Our model globe, 35 mm across, turns on a pin leaning 23.5 degrees, yet its centre must stay exactly over the upright arbor below. This bracket connects the two. Datum: the shoulder of a brass collet on the arbor, with a 3.45 mm spigot rising 1.5 mm from it.

The globe's centre is 27.0 mm above the datum, on the arbor's axis. The pin's shoulder, 2.3 mm across, lies 25.06 mm from that centre, which puts it 10.0 mm to the side and 4.0 mm up; below it is a 2.05 mm foot. A Moon circles outside 24 mm radius.

Somebody may push the globe's centre sideways with 10 N. The angle must not change, and the joints need never come apart. It should look slight and dark. Quantity: 100 a year.

A bent strip does this with one bend. Cut flat by laser from S235 steel, it lies level on the collet for 4.2 mm from the arbor's axis, then rises at 23.5 degrees for 6.3 mm to the pin. The pin stands square to this slope, and so points back to a centre over the arbor.

The strip is 5.5 mm wide with round ends, and 1.5 mm thick. A 10 N push bends the level part with 10 × 25.5 = 255 N mm, or 255 / 2.06 = 124 MPa. At 1 mm thickness it would be 278 MPa, and S235 would bend.

The inside radius of the bend is 1.5 mm, equal to the thickness. The holes, 3.5 mm for the collet's spigot and 2.1 mm for the pin's foot, keep at least 2 mm from the bend. The laser leaves them out: a reamer would only follow a hole that the bend had misplaced. They are drilled and reamed in a jig after bending, so that the angle and spacing come out right. Both joints are silver-soldered, and the steel is blackened.

The part in CadQuery (millimetres):

```python
"""Tilt bracket. Sets the foot of the polar pin aside, so that the globe's centre stays over the arbor."""

from math import cos, radians, sin, tan
import cadquery as cq

BRACKET_Z = 49
EARTH_Z = 76
TILT = 23.5
BRACKET_W = 5.5
BRACKET_T = 1.5
BRACKET_FLAT = 4.2
BRACKET_BEND = 1.5
ARBOR_TOP = BRACKET_Z + BRACKET_T
TILT_SPIGOT = 3.5
POLE_FOOT_D = 2.1
BRACKET_SLOPE = (EARTH_Z - ARBOR_TOP) * sin(radians(TILT)) - BRACKET_FLAT * cos(radians(TILT))

lead = BRACKET_BEND * tan(radians(TILT / 2))

flat = (
    cq.Workplane("XY")
    .moveTo(BRACKET_FLAT - lead, -BRACKET_W / 2)
    .lineTo(BRACKET_FLAT - lead, BRACKET_W / 2)
    .lineTo(0, BRACKET_W / 2)
    .threePointArc((-BRACKET_W / 2, 0), (0, -BRACKET_W / 2))
    .close()
    .moveTo(0, 0)
    .circle(TILT_SPIGOT / 2)
    .extrude(BRACKET_T)
)

bend = (
    cq.Workplane("YZ", origin=(BRACKET_FLAT - lead, 0, 0))
    .center(0, BRACKET_T / 2)
    .rect(BRACKET_W, BRACKET_T)
    .revolve(TILT, (0, BRACKET_T / 2 + BRACKET_BEND), (-1, BRACKET_T / 2 + BRACKET_BEND))
)

slope_plane = cq.Plane(
    origin=(BRACKET_FLAT, 0, BRACKET_T),
    xDir=(cos(radians(TILT)), 0, sin(radians(TILT))),
    normal=(-sin(radians(TILT)), 0, cos(radians(TILT))),
)
slope = (
    cq.Workplane(slope_plane)
    .moveTo(lead, -BRACKET_W / 2)
    .lineTo(BRACKET_SLOPE, -BRACKET_W / 2)
    .threePointArc((BRACKET_SLOPE + BRACKET_W / 2, 0), (BRACKET_SLOPE, BRACKET_W / 2))
    .lineTo(lead, BRACKET_W / 2)
    .close()
    .moveTo(BRACKET_SLOPE, 0)
    .circle(POLE_FOOT_D / 2)
    .extrude(-BRACKET_T)
)

result = flat.union(bend).union(slope)
```
